This part carries the fixed vacuum seal of a rotary evaporator and holds it in line with a 20 mm glass tube that turns through it. Datum: the seat face in the gear housing, distances outward.

- Housing: 42 mm bore; a 64 mm recess that nothing may stand out of, 3.8 mm deep at one side and 2.7 mm at the other, as the cast face round it leans by 1°; three equally spaced M3 threads on a 27 mm radius.
- Bearing: a 42 mm outer ring with its face at −6, to be held there. A turning snap ring of 34.4 mm lies just outside it.
- Seal holder: a PTFE plug of 35.9 mm from 42 to 60, with a 39.4 mm flange that rests on this part's end at 60. Two seals of 30 mm outside diameter lie flush with the plug's inner end and must not creep out.
- Union nut: M42 × 1.5, undone by hand. Its skirt reaches in to 45 and needs 4 mm more for tightening.
- Load: 30 N across the axis at 154.
- Solvent may leak in. 1,500 a year.

Solvent can reach the inside and the thread is undone often, so I choose stainless 303 and turn it from solid bar, drilled through and bored from both ends. Hollow bar this wide is stocked with holes of about 32 mm and up, too big for the inner rib.

A 41.96 mm spigot runs 6 mm into the housing and holds the bearing's outer ring. Inside it the bore opens to 38.5 mm, clear of the snap ring. The flange is 63 mm by 2.5 mm, with countersunk holes for the screws. At 4 mm it would stand out of the recess by 0.2 mm at the deep side and 1.3 mm at the shallow one. At 2.5 mm it lies 0.2 mm below the cast face even at the shallow side, which leaves something for tolerance. Under the countersinks 0.8 mm is left. The load pulls on one screw with 30 × 154 / 40.5 mm = 114 N at most, and 114 / 9 mm² = 13 MPa of shear round its hole is little for this steel.

The main bore is 36.1 mm, 0.1 mm a side round the plug. An inner rib with a 27 mm hole stands 0.5 mm behind the plug. The seals are 30 mm across, so they cannot creep past it, and the glass tube still passes freely.

The thread is 16 mm long and ends in a 3 mm relief, which gives the nut its 4 mm of take-up. The wall there is 1.85 mm, the thinnest of the tube outside the housing. The load's lever to it is about 111 mm: 30 × 111 / 2,000 mm³ = 1.7 MPa.

The model, in CadQuery:

```python
"""Seal sleeve. The housing's seat face lies at z = -26, and outward is -z."""

import cadquery as cq

CLEAR = {2: 2.4, 3: 3.4, 4: 4.5, 5: 5.5, 8: 9}
SUNK_HEAD = 6.72
BEARING_D = 42
BEARING_W = 7
CHAMBER = 13
BEARING_OUT = CHAMBER + BEARING_W
FLANGE_D, FLANGE_X = 63, -26  # the flange's diameter, and its seat in the housing
FLANGE_T = 2.5  # the recess is only 2.7 deep at its shallow side
FLANGE_OUT = FLANGE_X - FLANGE_T
SLEEVE_HOLES = (27, 60, 360, 3)  # radius, start angle, full turn, count
SLEEVE_END = -86
SEAL_END = -68

SPIGOT = BEARING_D / 2 - 0.02
UNION_TO = SLEEVE_END + 15
SLEEVE_RIB = (SEAL_END + 0.5, SEAL_END + 3.5)  # it keeps the seals in their holder
SLEEVE_RELIEF = (UNION_TO + 1, UNION_TO + 4, BEARING_D / 2 - 1.1)  # from, to, radius: the union nut has 4 of take-up on the seal holder's flange
SLEEVE = [
    (18.05, SLEEVE_END),
    (BEARING_D / 2 - 1, SLEEVE_END),
    (BEARING_D / 2, SLEEVE_END + 1),
    (BEARING_D / 2, SLEEVE_RELIEF[0]),
    (SLEEVE_RELIEF[2], SLEEVE_RELIEF[0]),
    (SLEEVE_RELIEF[2], SLEEVE_RELIEF[1]),
    (BEARING_D / 2, SLEEVE_RELIEF[1]),
    (BEARING_D / 2, FLANGE_OUT),
    (FLANGE_D / 2, FLANGE_OUT),
    (FLANGE_D / 2, FLANGE_X),
    (SPIGOT, FLANGE_X),
    (SPIGOT, -BEARING_OUT - 0.8),
    (SPIGOT - 0.4, -BEARING_OUT),
    (19.25, -BEARING_OUT),
    (19.25, -BEARING_OUT - 7),
    (18.05, -BEARING_OUT - 8),
    (18.05, SLEEVE_RIB[1]),
    (13.5, SLEEVE_RIB[1]),
    (13.5, SLEEVE_RIB[0]),
    (18.05, SLEEVE_RIB[0]),
]

flange_face = cq.Plane(origin=(0, 0, FLANGE_OUT), xDir=(1, 0, 0), normal=(0, 0, -1))

sleeve = (
    cq.Workplane("XZ")
    .polyline(SLEEVE)
    .close()
    .revolve(360, (0, 0, 0), (0, 1, 0))
    .copyWorkplane(cq.Workplane(flange_face))
    .polarArray(*SLEEVE_HOLES)
    .cskHole(CLEAR[3], SUNK_HEAD, 90)
)

result = sleeve
```
